Ten of these gears in every pipe crawler, 2,000 a year, pass the drive from the rear wheels to the front ones. Each runs on a 12 x 24 x 6 mm ball bearing on a fixed pin. Measured from the chamber's wall, the bearing lies from 1.2 to 7.2 mm and a clip follows it; the cover is at 9 mm. Neighbours have module 1 teeth from 0.5 to 7 mm: 39 teeth at 39 mm centres, or 37 teeth at 38 mm. The tooth force reaches 595 N at each of the two meshes, and both push the same way. The chamber is greased and 48 mm high.

The centres fix 39 teeth of module 1, 41 mm over the tips. An idler's teeth are bent one way at one mesh and the other way at the next, so I use 42CrMo4, hobbed and hardened. The face is 6.5 mm wide, like its neighbours'.

The bearing takes both tooth forces, 2 x 595 = 1.19 kN, so it sits straight in the gear with no hub. Its seat is 23.99 mm, ground after hardening, for a press fit. There are still 6.25 mm of rim between seat and tooth root.

A lip 0.7 mm thick with a 21 mm bore stops the outer ring on the wall's side and keeps clear of the inner ring. It also sets the gear's place: with the bearing at 1.2 mm, the teeth start at 0.5 mm. The other end is open with a 0.3 mm lead, so the bearing is pressed in from there.

The model, in CadQuery:

```python
"""Idler. z = 0 is its face toward the chamber's wall, 0.5 mm off that wall; z runs toward the cover."""

import math
import cadquery as cq

MODULE = 1
IDLER_TEETH = 39
GEAR_W = 6.5
IDLER_LIP = 0.7
IDLER_BEARING = (12, 24, 6)
IDLER_SEAT = IDLER_BEARING[1] - 0.01


def sin(a):
    return math.sin(math.radians(a))


def cos(a):
    return math.cos(math.radians(a))


def polar(r, a, about=(0, 0)):
    return (about[0] + r * cos(a), about[1] + r * sin(a))


def flank(module, teeth, count=3):
    """(radius, half angle) up one involute flank of 20 degrees, thinned for backlash."""
    pitch = module * teeth / 2
    base, root, tip = pitch * cos(20), pitch - 1.25 * module, pitch + module
    involute = lambda r: math.degrees(math.tan(a := math.acos(min(base / r, 1))) - a)
    half = math.degrees((math.pi / 2 - 0.08) * module / 2 / pitch) + involute(pitch)
    return [(r, half - involute(r)) for r in (root + (tip - root) * k / (count - 1) for k in range(count))]


def gear_outline(module, teeth):
    """Spur teeth; one points along x."""
    (root, foot), (mid, waist), (tip, land) = flank(module, teeth)
    step = 360 / teeth
    wire = cq.Workplane("XY").moveTo(*polar(root, -foot))
    for k in range(teeth):
        a = k * step
        if k > 0:
            wire = wire.lineTo(*polar(root, a - foot))
        wire = (
            wire.threePointArc(polar(mid, a - waist), polar(tip, a - land))
            .lineTo(*polar(tip, a + land))
            .threePointArc(polar(mid, a + waist), polar(root, a + foot))
        )
    return wire.close()


result = (
    gear_outline(MODULE, IDLER_TEETH)
    .extrude(GEAR_W)
    .faces(">Z")
    .workplane(origin=(0, 0, 0))
    .cboreHole(2 * 10.5, IDLER_SEAT, GEAR_W - IDLER_LIP)
    .faces(">Z")
    .edges(cq.selectors.NearestToPointSelector((0, 0, GEAR_W)))
    .chamfer(0.3)
)
```
